Between a spring-loaded piston and a swinging link in a prosthetic knee, this part carries a push of 58 to 100 N at every step. It turns on two 3 mm steel pins, fixed in their neighbours and 15 mm apart. At each end it enters a slot 3.5 mm wide; the slot's floor is 3 mm from the upper pin's axis and 3.2 mm from the lower one's. The link turns about 45 degrees around the upper pin, while the piston end tilts only 2 to 3 degrees. Nobody will oil it, and damp gets in. Plan for 2,000 a year.

With no oil and steel pins, the rod itself should be the bearing material. Phosphor bronze runs on steel, resists damp and needs no separate bushes: 100 N on a 3 mm pin over 3 mm of thickness is only 11 MPa.

All features lie in one plane, so the rod is cut by laser from 3 mm sheet. That leaves 0.25 mm on each side in the slots. The laser's edge is too rough to run on, so both eyes are drilled and reamed to 3.05 mm in one jig, which also holds their 15 mm spacing.

The eyes have a radius of 2.6 mm. This clears the nearer slot floor by 0.4 mm and leaves about 1.1 mm of wall round the pins. The shank between them is 4 mm wide and blends into the eyes with 2 mm radii. Over so short a length, buckling doesn't matter. The rod is the same at both ends, so it can't be fitted the wrong way round.

The model, in CadQuery:

```python
"""Push rod."""

import cadquery as cq

ROD_L, ROD_T, ROD_EYE_R, ROD_W = 15, 3, 2.6, 4
ROD_BORE = 3.05
EYES = [(0, 0), (0, ROD_L)]

rod = (
    cq.Workplane("XY")
    .pushPoints(EYES)
    .circle(ROD_EYE_R)
    .extrude(ROD_T)
    .union(cq.Workplane("XY").center(0, ROD_L / 2).rect(ROD_W, ROD_L).extrude(ROD_T))
)
rod = (
    rod.edges("|Z")
    .filter(lambda e: abs(abs(e.Center().x) - ROD_W / 2) < 0.01)
    .fillet(2)
)

result = (
    rod.faces(">Z")
    .workplane(origin=(0, 0, 0))
    .pushPoints(EYES)
    .hole(ROD_BORE)
)
```
